Coils of 0.71 mm wire are wound straight onto the stator teeth of a servo motor, and this part guides and insulates them where they turn over the iron's end. Distances are from the shaft axis and heights from the end of the iron. The tooth is 6.2 mm wide and free for winding from 17.5 to 27.4 mm. Slot liners stand 3 mm high along both sides. The winding builds up to 6.4 mm high at its inner end and 9.6 mm toward its outer end. At one end of the motor a ring-shaped circuit board, 1.6 mm thick, rests on these parts at 10.5 mm and is located by 1.6 mm wide slots at 28.3 mm. Stay between 15.5 and 31 mm from the axis. The winding may reach 130 °C and is impregnated. There are nine teeth with two ends each, so 72,000 parts a year.

At 72,000 a year and 130 °C, I mould it in PPS with 40% glass, which stays stiff under tight wire. One shape serves both ends of the tooth, and everything draws one way with at least 0.6° of draft.

The saddle is as wide as the tooth and 4.2 mm high. Its top edges are rounded at 1.2 mm, so the wire bends gently, and the rounding starts at 3 mm, just where the liners end. A pocket from below leaves about 1.6 mm at the sides and on top, so the saddle does not sink there as it cools. At its ends, where it runs into the cheeks, 2.3 and 3 mm remain, and these may sink a little.

Two cheeks hold the coil. The inner one is 7 mm high against 6.4 mm of winding. The outer one is 10.5 mm high, which clears the winding and makes the board's seat. A 1.5 mm peg on it enters the board's slot and stands 1 mm through. The outer cheek's corners reach 30.3 mm from the axis, inside the housing.

CAD program (build123d, mm):

```python
"""Tooth insulator. Sits on the end of a tooth, which points along +x, between the cuffs of two liners; the coil is wound over its saddle, between its cheeks."""

from build123d import *

TOOTH_W = 6.2
SHOE_BACK = 17.5
SLOT_FLOOR = 27.4
LINER_T = 0.2
LINER_OUT = 3
COIL_IN = SHOE_BACK + LINER_T
COIL_OUT = SLOT_FLOOR - LINER_T
SADDLE_R, SADDLE_CORE, INSULATOR_DRAFT = 1.2, (7.6, 3, 2.6), 0.6
SADDLE_H = LINER_OUT + SADDLE_R
INNER_CHEEK, OUTER_CHEEK = (1.1, 8.8, 7), (1.8, 17, 10.5)  # thickness, width, height
PEG_D = 1.5
PEG_H = 2.6
PEG_R = SLOT_FLOOR + OUTER_CHEEK[0] / 2
LOW = (Align.CENTER, Align.CENTER, Align.MIN)

middle = ((COIL_IN + COIL_OUT) / 2, 0)
with BuildPart() as insulator:
    with BuildSketch():
        with Locations(middle):
            Rectangle(SLOT_FLOOR - SHOE_BACK + 1, TOOTH_W)
    extrude(amount=SADDLE_H, taper=INSULATOR_DRAFT)
    fillet(insulator.edges().filter_by(Axis.X).group_by(Axis.Z)[-1], SADDLE_R)
    for x, (thick, wide, high) in ((SHOE_BACK - INNER_CHEEK[0] / 2, INNER_CHEEK), (PEG_R, OUTER_CHEEK)):
        with BuildSketch():
            with Locations((x, 0)):
                RectangleRounded(thick, wide, 0.3)
        extrude(amount=high, taper=INSULATOR_DRAFT)
    with Locations((PEG_R, 0, OUTER_CHEEK[2])):
        Cone(PEG_D / 2, PEG_D / 2 - 0.1, PEG_H, align=LOW)
    with BuildPart(mode=Mode.SUBTRACT) as core:
        with BuildSketch():
            with Locations(middle):
                RectangleRounded(*SADDLE_CORE[:2], 0.8)
        extrude(amount=SADDLE_CORE[2], taper=2)
        fillet(core.edges().group_by(Axis.Z)[-1], 0.4)

result = insulator.part
```
